The payload deck is the ceiling of a drone's camera bay. Camera tray and power board both hang from it.

Datum: x from the centre line, y forward, z up from the chord plane; mm.
- Side walls' inner faces at x ±104.
- Bulkheads 4 thick, with facing sides at y −154 and −437. Each has 30 wide mortises at x ±45, z 64 to 68.
- Power board: four M3 standoffs at x ±70, y −182 and −312.
- Four vibration isolators, M4, at x ±48, y −327 and −407; their bars are 20 long in x and 7 wide.
- Four stop posts, Ø16 with M4, at x ±73, y −329 and −405.
- The lining of the aircraft's back allows nothing of the deck above z 69.
- Load: 4 kg of payload, at 6.3 g forward during launch.
- Dry, but with propeller vibration. 100 a year.

At launch 4 kg × 6.3 g makes 247 N, which pushes the deck aft. It bears on the rear bulkhead with its shoulders, since the two tenons stand in open mortises: 247 / ((208 − 2 × 30) × 4) = 0.4 MPa. Plywood 4 mm thick therefore does, and it fills the mortises' height.

The plate is laser cut, 208 × 283 mm between the bulkheads, with two tenons at each end that lock it before the glue sets. All twelve fixing holes are cut in the same pass, so isolators and stop posts keep their pitch: 3.4 mm for the M3, 4.5 mm for the M4.

Two windows save weight where nothing is fixed. The front one, 104 × 117 mm, lies between the board's standoffs. The aft one is only 64 mm wide, so that 6 mm of wood remains beside the isolators' bars.

CAD program (build123d, mm):

```python
"""Payload deck. x and y are the brief's; z = 0 is the plate's middle plane, 66 above the chord plane."""

from build123d import *

PLY = 4
WALL_X = 106
FRONT_Y = -152
FRONT_WEB_Y = -439
TENON = 30
DECK_TENONS = (-45, 45)
LENS_Y = -367
BOARD_Y = -247
BOARD_HOLES = (140, 130)
DAMPER_GRID = (96, 80)
SNUBBER_GRID = (146, 76)


def grid(across, along):
    return [(x * across / 2, y * along / 2) for x in (-1, 1) for y in (-1, 1)]


def patch(s0, s1, z0, z1, radius=0):
    with BuildSketch() as sketch:
        with Locations(((s0 + s1) / 2, (z0 + z1) / 2)):
            RectangleRounded(abs(s1 - s0), abs(z1 - z0), radius) if radius else Rectangle(abs(s1 - s0), abs(z1 - z0))
    return sketch.face()


BOARD_POSTS = [(x, y + BOARD_Y) for x, y in grid(*BOARD_HOLES)]
DAMPERS, SNUBBERS = ([(x, y + LENS_Y) for x, y in grid(*pitches)] for pitches in (DAMPER_GRID, SNUBBER_GRID))
face = patch(PLY / 2 - WALL_X, WALL_X - PLY / 2, FRONT_WEB_Y + PLY / 2, FRONT_Y - PLY / 2)
thickness = PLY
tabs = [patch(x - TENON / 2, x + TENON / 2, FRONT_WEB_Y - PLY / 2, FRONT_Y + PLY / 2) for x in DECK_TENONS]
cuts = [patch(-52, 52, -295, -178, 12), patch(-32, 32, -415, -320, 12)]
holes = [*((x, y, 3.4) for x, y in BOARD_POSTS), *((x, y, 4.5) for x, y in DAMPERS + SNUBBERS)]

with BuildPart() as part:
    with BuildSketch():
        add(face)
        for tab in tabs:
            add(tab)
        for cut in cuts:
            add(cut, mode=Mode.SUBTRACT)
        for x, y, diameter in holes:
            with Locations((x, y)):
                Circle(diameter / 2, mode=Mode.SUBTRACT)
    extrude(amount=thickness / 2, both=True)

result = part.part
```
